This is the tray's front body, 104 × 27 mm. Datum: x centreline, z mid-height, y = 0 its back.

- Behind: 1.6 mm of steel, five 2.2 × 8 screws at x/z ±48.4/±7 and 1.4/-10; locate it at ±48.4/0. Contact springs dip 0.5 into the top at y -7, x -34.3, 1.4, 37.1.
- Handle: 27 high, of 0.8 sheet, back edge y -10.5 from x -55.6, with a notch of radius 8 round x 12.9, y -8.2, tip x 29.6; 2.8 pin at x -46.9, y -14.2. Stop it at 50° open, with 20 N at the tip.
- Lock bar in the handle: 13 × 6.6 × 1.8, level, front face y -14.6, centred x -33.7, z 0.9. After a quarter turn it must hold 116 N.
- Button: slides 2 mm right on a 2 × 20 rod at y -13, z 0. Its guard's bolt, 3 × 1.4, drops at x 46.3, y -18.95.
- Light bars: 3.2 × 1.3, x -35.2 to -15.85 at 6.45 pitch, ending at z -10.65.
- Air: 0.9 l/s.

100,000 yearly.

So many interfaces in one body call for moulding. I choose PC-ABS V0, with a cavity for the front, a core for the hollow back and three slides for the cross holes and pockets.

Walls are nominally 2 mm, and draft thins them to about 1.7 in front. A 1.8 mm deck divides the handle's room from the hollow back, where bosses of 4.6 take the screws. Two 2 mm pegs locate the steel.

The open handle's heels land on faces cut at 50°. They bear from 2.4 to 8.2 mm from the pin, on two strips 0.73 wide, so 20 N at the tip gives a peak near 48 MPa. That is the body's weak spot.

The lock bar enters a mouth that flares 12°, since it swings in on an arc. It then turns behind two ledges 2.9 thick, with 0.4 of play.

A hollow post stops the button at rest, and a pad on the side wall grips the rod. Six windows of 7.6 × 17.5 pass the air, and a grooved shroud covers the light bars.

The part in FreeCAD (millimetres):

```python
"""Bezel."""

import FreeCAD as App
import Part
from FreeCAD import Vector
from math import cos, radians, sin, sqrt, tan

HALF_W, HALF_H, MID, FRONT = 52, 13.5, 15, -19.5
WINDOW_W = 3.9
SCREW_X = 48.4
SCREW_Z = 7
EAR_SCREWS, SILL_SCREW = [(i * SCREW_X, MID + j * SCREW_Z) for i in (-1, 1) for j in (-1, 1)], (1.4, 5)
SCREWS = [*EAR_SCREWS, SILL_SCREW]
PEG_D = 2
PEG_L = 2
PEG_HOLE = 2.2
SLOT_L = 6.4
TIP_SLOT_W = 1.2
TIP_SLOT = 9.4
TOP_FINGERS = [1.4 + 35.7 * i for i in (-1, 0, 1)]
TOP_FINGER_Y = 2.4
BAR_PITCH = 6.45
BARS = [-35.2 + BAR_PITCH * i for i in range(4)]
LEVER_T = 0.8
LEVER_BACK = -10.5
LEVER_TIP = 29.6
OPEN = 50
PIVOT = (-46.9, -14.2)
LOBE, LOBE_R, LOBE_BLEND, SEAM = (12.9, -8.2), 7.5, 3, 0.5
PIN_D = 2.8
PIN_PLAY = 0.2
LOCK = (-33.7, 0.9)
CAM_L = 13
CAM_W = 6.6
CAM_T = 1.8
CAM_Y = -14.6
WALL, DRAFT, SHUT_DRAFT, DECK, SIDE_END = 2, 0.6, 3, -7.4, -19.3
IN_W, IN_H, DECK_BACK = HALF_W - WALL, HALF_H - WALL, DECK + 1.8
LUG_R, LUG_Z, LUG_ROOT, HEEL_Y = 4, (9.5, HALF_H - LEVER_T - 0.15), -4, -4.9  # the open lever's rear claws swing back to HEEL_Y
ROOM, KEEPER_WALL, KEEPER_REACH, KEEPER_FLARE = 0.4, 2.2, 7.3, 12  # ROOM: round the bolts of both locks
KEEPER_HALF = CAM_W / 2 + ROOM
KEEPER_POCKETS = [((LOCK[0] + side * KEEPER_HALF, LOCK[0] - side * CAM_L / 2), (LOCK[1], LOCK[1] + side * KEEPER_REACH)) for side in (-1, 1)]
AIR_WINDOWS, AIR_W, AIR_H = [(6 + 9.2 * i, 1.2) for i in range(-3, 3)], 7.6, 17.5
INSIDE_R, EDGE_R, POST_HALF, POST_WALL, POST_END, SHROUD_WALL = 0.6, 0.5, 3.5, 1.6, -16, 1.7
BOSS_D, PILOT_D, POCKET_DEPTH = 4.6, 1.75, 1
GROOVE_TOP, SHROUD_END = -9.6, -17.9
SHROUD_X = (BARS[0] - WINDOW_W / 2 - SHROUD_WALL, BARS[-1] + WINDOW_W / 2 + SHROUD_WALL)
NOSE, NOSE_R, NOSE_END = (44.6, -22.2), 40, (HALF_W, -18)  # the front curves out to here, then rounds off to the side
TRAVEL = 2
BUTTON_WALL = 1.5
BOX_X = (31.5, 42.5)
POST_X = (BOX_X[0] + BUTTON_WALL + TRAVEL + ROOM, BOX_X[1] - BUTTON_WALL)  # the post stands inside the button, which rests against it
ROD_SEAT_X = IN_W - 1  # a pad on the side wall grips the rod's knurl, seats the spring and stops the sleeve
ROD_D = 2
ROD_L = 20
ROD_Y = -13
ROD_HOLE = ROD_D + 0.1
SLIDER_X = 46.3
SLIDER_W = 3
PLAY = 0.15
LIP_Y = (-21, -19.8)
ARM_T = 1.4
BOLT_AT, BOLT_HOLE = (SLIDER_X, LIP_Y[1] + PLAY + ARM_T / 2), (SLIDER_W + 2 * ROOM, ARM_T + 2 * ROOM)


def lean(depth, draft=DRAFT):
    return abs(depth) * tan(radians(draft))


def drafted(xs, zs, root, tip, draft=DRAFT, radius=0):
    """A block of xs by zs at y = root that narrows toward y = tip; with a negative draft it widens."""
    (x1, x2), (z1, z2), d = sorted(xs), sorted(zs), lean(tip - root, draft)
    low, high = (x1, x2, z1, z2), (x1 + d, x2 - d, z1 + d, z2 - d)
    if tip < root:
        low, high = high, low
    block = Part.makeWedge(
        low[0], min(root, tip), low[2], high[2], high[0],
        low[1], max(root, tip), low[3], high[3], high[1],
    )
    if radius:
        block = block.makeFillet(radius, block.Edges)
    return block


def centred_box(w, d, h, centre):
    return Part.makeBox(w, d, h, centre - Vector(w / 2, d / 2, h / 2))


def tangent_arc(before, end):
    """An arc that runs on smoothly from the edge before it to end."""
    start, along = before.valueAt(before.LastParameter), before.tangentAt(before.LastParameter)
    chord = end - start
    toward = along + chord * (1 / chord.Length)
    middle = start + toward * (chord.Length ** 2 / 2 / toward.dot(chord))
    return Part.Arc(start, middle, end).toShape()


edge, heel = LEVER_BACK + SEAM, LEVER_BACK - PIVOT[1]
stop = lambda y: (PIVOT[0] + (heel - (y - PIVOT[1]) * cos(radians(OPEN))) / sin(radians(OPEN)), y)  # where the open lever lies

# The lobe runs into the straight edge through a blend on either side
blend = LOBE_BLEND + SEAM
blend_x = sqrt((LOBE_R + blend) ** 2 - (edge - blend - LOBE[1]) ** 2)
share = LOBE_R / (LOBE_R + blend)
lobe_x, lobe_y = blend_x * share, LOBE[1] + (edge - blend - LOBE[1]) * share

at = lambda p: Vector(p[0], p[1], -HALF_H - 1)
outline = Part.makePolygon([at(p) for p in (
    NOSE_END,
    (HALF_W, 0),
    (-HALF_W - 1, 0),
    (-HALF_W - 1, HEEL_Y),
    stop(HEEL_Y),
    stop(edge),
    (LOBE[0] - blend_x, edge),
)]).Edges
for p in ((LOBE[0] - lobe_x, lobe_y), (LOBE[0] + lobe_x, lobe_y), (LOBE[0] + blend_x, edge)):
    outline.append(tangent_arc(outline[-1], at(p)))
front, nose = at((LEVER_TIP + SEAM + 0.1, FRONT)), at(NOSE)
outline += Part.makePolygon([at((LOBE[0] + blend_x, edge)), at((LEVER_TIP + SEAM, edge)), front]).Edges
chord = nose - front
sagitta = NOSE_R - sqrt(NOSE_R ** 2 - chord.Length ** 2 / 4)
middle = (front + nose) * 0.5 + Vector(-chord.y, chord.x, 0) * (sagitta / chord.Length)
outline.append(Part.Arc(front, middle, nose).toShape())
outline.append(tangent_arc(outline[-1], at(NOSE_END)))

bezel = Part.Face(Part.Wire(outline)).extrude(Vector(0, 0, 2 * (HALF_H + 1)))
bezel = bezel.common(drafted((-HALF_W, HALF_W), (-HALF_H, HALF_H), 0, -25))
bezel = bezel.makeFillet(EDGE_R, [e for e in bezel.Edges if e.CenterOfMass.y < FRONT and abs(e.CenterOfMass.z) > IN_H])

# Room for lever and button
bezel = bezel.cut(drafted((-HALF_W - 1, IN_W), (-IN_H, IN_H), DECK, -25, -DRAFT, INSIDE_R))
bezel = bezel.cut(drafted((IN_W - 2, HALF_W + 1), (-IN_H - lean(SIDE_END - DECK), IN_H + lean(SIDE_END - DECK)), SIDE_END, -25, -DRAFT))

# Hinge lugs
lug_start = Vector(PIVOT[0] + LUG_R, PIVOT[1], -HALF_H)
lug_end = Vector(PIVOT[0] - LUG_R, PIVOT[1], -HALF_H)
lug_outline = Part.makePolygon([
    lug_start,
    Vector(PIVOT[0] + LUG_R + 0.3, LUG_ROOT, -HALF_H),
    Vector(0.1 - HALF_W, LUG_ROOT, -HALF_H),
    Vector(0.2 - HALF_W, DECK - 2, -HALF_H),
    lug_end,
]).Edges
lug_outline.append(Part.Arc(lug_end, Vector(PIVOT[0], PIVOT[1] - LUG_R, -HALF_H), lug_start).toShape())
lugs = Part.Face(Part.Wire(lug_outline)).extrude(Vector(0, 0, 2 * HALF_H))
lugs = lugs.common(drafted((-HALF_W - 1, -40), (-LUG_Z[1], LUG_Z[1]), LUG_ROOT, -20))
lugs = lugs.cut(drafted((-HALF_W - 1, -40), (-LUG_Z[0], LUG_Z[0]), DECK, -20, -DRAFT))
bezel = bezel.fuse(lugs)

# Hollow post and pad for the rod
bezel = bezel.fuse(drafted((ROD_SEAT_X, IN_W + 1), (-POST_HALF, POST_HALF), DECK, POST_END))
bezel = bezel.fuse(drafted(POST_X, (-POST_HALF, POST_HALF), DECK, POST_END))
bezel = bezel.cut(drafted((POST_X[0] + POST_WALL, POST_X[1] - POST_WALL), (POST_WALL - POST_HALF, POST_HALF - POST_WALL), DECK, POST_END - 0.1, -DRAFT))

# Keeper of the tool lock, with a flared way in for the cam
across = lambda half: (LOCK[0] - half, LOCK[0] + half)
upright = lambda half: (LOCK[1] - half, LOCK[1] + half)
bezel = bezel.fuse(drafted(across(KEEPER_HALF + KEEPER_WALL), upright(KEEPER_REACH + KEEPER_WALL), DECK, SHROUD_END))
bezel = bezel.cut(drafted(across(CAM_L / 2), upright(KEEPER_HALF), CAM_Y + CAM_T + 2 * ROOM, FRONT, -KEEPER_FLARE))

# Hollow back with screw bosses and pegs, and a grooved shroud over the light pipe
bezel = bezel.cut(drafted((-IN_W, IN_W), (-IN_H, IN_H), DECK_BACK, 1, -DRAFT, INSIDE_R))
for root, tip, low in ((DECK_BACK, 0, -IN_H - 1), (DECK, SHROUD_END, -LUG_Z[1])):
    bezel = bezel.fuse(drafted(SHROUD_X, (low, GROOVE_TOP + SHROUD_WALL), root, tip))
for x in BARS:
    bezel = bezel.cut(drafted((x - WINDOW_W / 2, x + WINDOW_W / 2), (-HALF_H - 1, GROOVE_TOP), 0, SHROUD_END - 1, -DRAFT))
for x, z in SCREWS:
    boss = Part.makeCone(BOSS_D / 2 + lean(DECK_BACK, 1), BOSS_D / 2, -DECK_BACK, Vector(x, DECK_BACK, z - MID), Vector(0, 1, 0))
    turn = 180 if (x, z) == SILL_SCREW else 90 * x / SCREW_X  # buries the cone's seam in the wall
    boss = boss.rotated(Vector(x, 0, z - MID), Vector(0, 1, 0), turn)
    pilot = Part.makeCone(PILOT_D / 2 - lean(DECK / 2), PILOT_D / 2 + lean(DECK / 2), -DECK, Vector(x, DECK, z - MID), Vector(0, 1, 0))
    bezel = bezel.fuse(boss).cut(pilot)
for side in (-1, 1):
    bezel = bezel.fuse(drafted((side * (SCREW_X - PEG_HOLE / 2), side * (IN_W + 1)), (-PEG_HOLE / 2, PEG_HOLE / 2), DECK_BACK, 0))
    peg = Part.makeCylinder(PEG_D / 2, PEG_L, Vector(side * SCREW_X, 0, 0), Vector(0, 1, 0))
    peg = peg.makeChamfer(0.3, [e for e in peg.Edges if e.CenterOfMass.y > PEG_L - 0.01])
    bezel = bezel.fuse(peg)
for xs, zs in KEEPER_POCKETS:
    bezel = bezel.cut(drafted(xs, zs, CAM_Y - ROOM, 0, -SHUT_DRAFT))

# Air windows
window = centred_box(AIR_W, 2 * (DECK_BACK - DECK + INSIDE_R), AIR_H, Vector(0, 0, 0))
window = window.makeFillet(1, [e for e in window.Edges if abs(e.tangentAt(e.FirstParameter).y) > 0.99])
for x, z in AIR_WINDOWS:
    bezel = bezel.cut(window.translated(Vector(x, DECK_BACK, z)))

for x in TOP_FINGERS:
    bezel = bezel.cut(centred_box(SLOT_L, TIP_SLOT_W, 2 * POCKET_DEPTH, Vector(x, TOP_FINGER_Y - TIP_SLOT, HALF_H)))
bezel = bezel.cut(centred_box(*BOLT_HOLE, 2 * WALL, Vector(*BOLT_AT, -HALF_H)))
bezel = bezel.cut(Part.makeCylinder((PIN_D + PIN_PLAY) / 2, 2 * (HALF_H + 1), Vector(*PIVOT, -HALF_H - 1)))
bezel = bezel.cut(Part.makeCylinder(ROD_HOLE / 2, ROD_L + 1, Vector(HALF_W, ROD_Y, 0), Vector(-1, 0, 0)))

result = bezel.removeSplitter()
Part.show(result)
```
